- The lower-leg bone of a running robot, left side; 50 a year.
- Datum: knee axis at the leg's mid-plane. X forward, Y outward, Z up, mm.
- Knee drive: output face Ø56 at y = 27.5, with a Ø15 pilot, four M5 on Ø38 and a 3.5 dowel.
- Thigh frame: a ring round the knee drive's front, Ø83.6 outside and Ø62 inside, with its outer face at y = 32. The lower leg swings past it.
- Cable: the knee drive's lead comes out through the pilot with its plug on, runs back across the knee plate and down behind the frame to the upper ankle drive, and is tied at z = −63.
- Two ankle drives, Ø60 × 56, axes fore and aft at z = −92 and −154, front faces at x = 19.5. Each has a Ø46 nose 3 high, six M2.5 threads on Ø55.5 and two 2.5 dowels. Their cranks turn in front.
- Ankle: cross-pin at z = −315 in two bushes of Ø12 outside; the joint block between them is 17.9 wide.
- Loads: knee torque 130 N·m; road force 1,030 N up the mid-plane; up to 7.6 kN at the ankle pin, because the drives' rods pull beside the frame.
- Skin: inside about ±40 wide at the calf, ±22 at the ankle. M3 screws hold it: two from behind at z = −226 and −262, and two from each side at z = −292. Two more at z = ±25 hold a ring over the knee plate.

The knee output lies outboard and the ankle on the mid-plane, so the frame steps inward below the knee. That neck is 37.5 × 9.1 mm. Knee torque bends it the strong way at 61 MPa. The road force, 37 mm to one side, adds 74 MPa the weak way and 3 MPa of plain compression. The sum of 138 MPa is well below the 503 MPa yield of 7075-T6.

Both ankle drives slide in from behind, into Ø60.1 bores with about 4 mm of wall outside. They stop on 5 mm seats. Each seat's bore takes the nose, and so the rod's force; screws and dowels take the torque.

Below them the shin is a channel open at the front, 32 × 18 mm, with a 6 mm back and 4 mm sides. It ends in two 6 mm fork ears. Beside the bush bores these keep 72 mm² in all, or 106 MPa at 7.6 kN.

Knee plate, bores and fork must line up, so all are milled from one billet, which is then anodised.

CAD program (CadQuery, mm):

```python
"""Left shank frame."""

import math
import cadquery as cq

SHANK = 315
BOND = 0.1  # play of the ankle drives in their bores, on diameter
CLEARANCE = {2: 2.2, 2.5: 2.7, 3: 3.2, 4: 4.3, 5: 5.3}  # ISO 273, fine
CAP_HEAD = {2: 3.8, 2.5: 4.5, 3: 5.5, 4: 7, 5: 8.5, 6: 10}  # ISO 4762
SUNK_HEAD = 2.24  # diameters; ISO 10642
PIN_FIT = 0.02
DOWEL = 3.5
KNEE_FLANGE_D, KNEE_OUT_PCD, KNEE_OUT_SCREW, KNEE_TUBE = 56, 38, 5, 12
ANKLE_D, ANKLE_PCD, ANKLE_SCREW, ANKLE_FLANGE_D = 60, 55.5, 2.5, 40
CUTTER = 4.2  # radius of milled inside corners
CALF_TIE = (29, -63)
BEAM_WALL = 4
KNEE_PLATE_Y = (32.4, 41.5)
KNEE_PLATE_D = 68
KNEE_HUB = 14
KNEE_GROOVE = 6
CALF_X, CALF_SEAT, CALF_D, CALF_MODULE_Z = (-13, 24.5), 5, 68, (-92, -154)  # the block that holds the ankle modules
CALF_DOWELS = ((45, 195), (165, 315))
CALF_NECK_Z, CALF_SPINE_Y = (-47, -60), 37.5
SHIN_HALF, SHIN_TOP, FORK_DEPTH = 9, -214, 22
PITCH_PIN = 10
LUG = (10, 16)
BUSH_WALL = 1
FAR = 500


def rounded(sketch, *corners):
    """Rounds corners (u, v, radius) of a sketch."""
    for u, v, radius in corners:
        corner = cq.selectors.NearestToPointSelector((u, v, 0))
        sketch = sketch.reset().vertices(corner).fillet(radius)
    return sketch.reset()


def ring_of(pcd, angles):
    return [(pcd / 2 * math.cos(math.radians(a)), pcd / 2 * math.sin(math.radians(a))) for a in angles]


def make_shank_frame():
    """Knee plate and neck, a block with two bores that carry the ankle modules by their noses, the shin and its fork."""
    (back, front), (upper, lower), (inner, outer) = CALF_X, CALF_MODULE_Z, KNEE_PLATE_Y
    under = lower - CALF_D / 2
    foot = -SHANK - SHIN_HALF

    # side view: spine, module block and shin
    spine = rounded(
        cq.Sketch().polygon([
            (inner, 0), (inner, CALF_NECK_Z[0] - 6), (0, upper + CALF_D / 2), (0, lower), (CALF_D / 2, lower),
            (CALF_SPINE_Y, upper - 12), (outer, CALF_NECK_Z[1]), (outer, 0), (inner, 0),
        ]),
        (inner, CALF_NECK_Z[0] - 6, 10.5), (CALF_SPINE_Y, upper - 12, 100), (outer, CALF_NECK_Z[1], 100),
    )
    profile = (
        spine.push([(0, upper), (0, lower)]).circle(CALF_D / 2).reset()
        .push([(0, (foot + lower) / 2)]).rect(2 * LUG[1], lower - foot).reset()
        .clean()
    )
    waist_z = (upper + lower) / 2
    waist_y = -math.sqrt((CALF_D / 2) ** 2 - ((upper - lower) / 2) ** 2)
    shin_z = lower - math.sqrt((CALF_D / 2) ** 2 - LUG[1] ** 2)
    profile = rounded(
        profile,
        (0, upper + CALF_D / 2, 10.5), (waist_y, waist_z, 10.5), (-LUG[1], shin_z, 10.5), (LUG[1], shin_z, 10.5),
    )

    # front view
    flank = rounded(
        cq.Sketch().polygon([
            (back, 0), (back, under), (-SHIN_HALF, SHIN_TOP), (-SHIN_HALF, -SHANK), (SHIN_HALF, -SHANK),
            (SHIN_HALF, SHIN_TOP), (front, under + 3), (front, 0), (back, 0),
        ]),
        (-SHIN_HALF, SHIN_TOP, 40), (SHIN_HALF, SHIN_TOP, 20),
    )
    flank = flank.push([(0, -SHANK)]).circle(SHIN_HALF).reset().clean()

    frame = (
        cq.Workplane("YZ", origin=(back, 0, 0)).placeSketch(profile).extrude(front - back)
        .intersect(cq.Workplane("XZ").placeSketch(flank).extrude(FAR, both=True))
    )

    # knee plate and hub
    neck = -(CALF_NECK_Z[0] + 5)
    plate = (
        cq.Sketch().circle(KNEE_PLATE_D / 2)
        .push([((back + front) / 2, -neck / 2)]).rect(front - back, neck).reset()
        .clean()
    )
    plate = rounded(plate, *[(x, -math.sqrt((KNEE_PLATE_D / 2) ** 2 - x ** 2), 10.5) for x in CALF_X])
    knee = cq.Workplane("XZ", origin=(0, outer, 0))
    frame = (
        frame.union(knee.placeSketch(plate).extrude(outer - inner))
        .union(knee.circle(KNEE_FLANGE_D / 2).extrude(KNEE_HUB))
    )

    # fork, hollow of the shin and pitch pin
    fork_z = (-SHANK - 20, FORK_DEPTH - SHANK)
    fork = (
        cq.Workplane().box(2 * SHIN_HALF, 2 * LUG[0], fork_z[1] - fork_z[0])
        .edges("|X").fillet(CUTTER)
        .translate((0, 0, sum(fork_z) / 2))
    )
    hollow_x, hollow_z = (6 - SHIN_HALF, front), (FORK_DEPTH + 6 - SHANK, under - 5)
    hollow = (
        cq.Workplane().box(hollow_x[1] - hollow_x[0], 2 * (LUG[1] - BEAM_WALL), hollow_z[1] - hollow_z[0])
        .edges("|X").fillet(6.5)
        .translate((sum(hollow_x) / 2, 0, sum(hollow_z) / 2))
    )
    pin = cq.Workplane("XZ", origin=(0, 0, -SHANK)).circle(PITCH_PIN / 2 + BUSH_WALL).extrude(LUG[1], both=True)
    frame = frame.cut(fork).cut(hollow).cut(pin)

    # seat of the knee module's flange; the plug on the module's lead passes the widened pilot bore
    plug, reach = 0.7 * KNEE_TUBE, KNEE_TUBE - 1
    frame = (
        frame.cut(knee.circle((KNEE_TUBE + 3) / 2).extrude(KNEE_HUB))
        .cut(knee.center(-reach / 2, 0).slot2D(reach + plug, plug).extrude(KNEE_HUB))
        .cut(
            cq.Workplane("XZ", origin=(0, outer - KNEE_HUB, KNEE_OUT_PCD / 2))
            .circle(DOWEL / 2).extrude(-DOWEL)
        )
    )
    frame = (
        frame.copyWorkplane(cq.Workplane("ZX", origin=(0, outer, 0)))
        .polarArray(KNEE_OUT_PCD / 2, 45, 360, 4)
        .cskHole(CLEARANCE[KNEE_OUT_SCREW], SUNK_HEAD * KNEE_OUT_SCREW, 90)
    )
    groove = (
        cq.Workplane().box(KNEE_PLATE_D, KNEE_GROOVE, 2 * CUTTER)
        .translate((-KNEE_PLATE_D / 2, outer - KNEE_GROOVE / 2, 0))
    )
    frame = frame.cut(groove)  # cable way

    for z, dowels in zip(CALF_MODULE_Z, CALF_DOWELS):  # the pilot takes the rod's force; six screws and two dowels take the torque
        face = cq.Workplane("YZ", origin=(front, 0, z))
        frame = (
            frame.cut(face.workplane(offset=-CALF_SEAT).circle((ANKLE_D + BOND) / 2).extrude(back - front))
            .cut(face.circle((ANKLE_FLANGE_D + 6) / 2).extrude(-CALF_SEAT))
        )
        frame = (
            frame.copyWorkplane(face)
            .polarArray(ANKLE_PCD / 2, 30, 360, 6)
            .cboreHole(CLEARANCE[ANKLE_SCREW], CAP_HEAD[ANKLE_SCREW] + 0.4, ANKLE_SCREW + 0.1)
        )
        frame = (
            frame.copyWorkplane(face)
            .pushPoints(ring_of(ANKLE_PCD, dowels))
            .hole(ANKLE_SCREW - PIN_FIT)
        )

    frame = (
        frame.copyWorkplane(cq.Workplane("YZ", origin=(front, 0, 0)))
        .pushPoints([(CALF_TIE[0] + y, CALF_TIE[1]) for y in (-4, 4)])
        .hole(CLEARANCE[4])
    )

    # holes for the posts at the knee, calf and ankle
    frame = frame.cut(knee.pushPoints([(0, -25), (0, 25)]).circle(1.5).extrude(KNEE_HUB))
    frame = frame.cut(
        cq.Workplane("YZ", origin=(-SHIN_HALF, 0, 0))
        .pushPoints([(0, -226), (0, -262)]).circle(1.5).extrude(6)
    )
    for y in (LUG[1], -LUG[1]):
        frame = frame.cut(
            cq.Workplane("XZ", origin=(0, y, 0))
            .pushPoints([(-5, -292), (5, -292)]).circle(1.5).extrude(y / 2)
        )
    return frame


result = make_shank_frame()
```
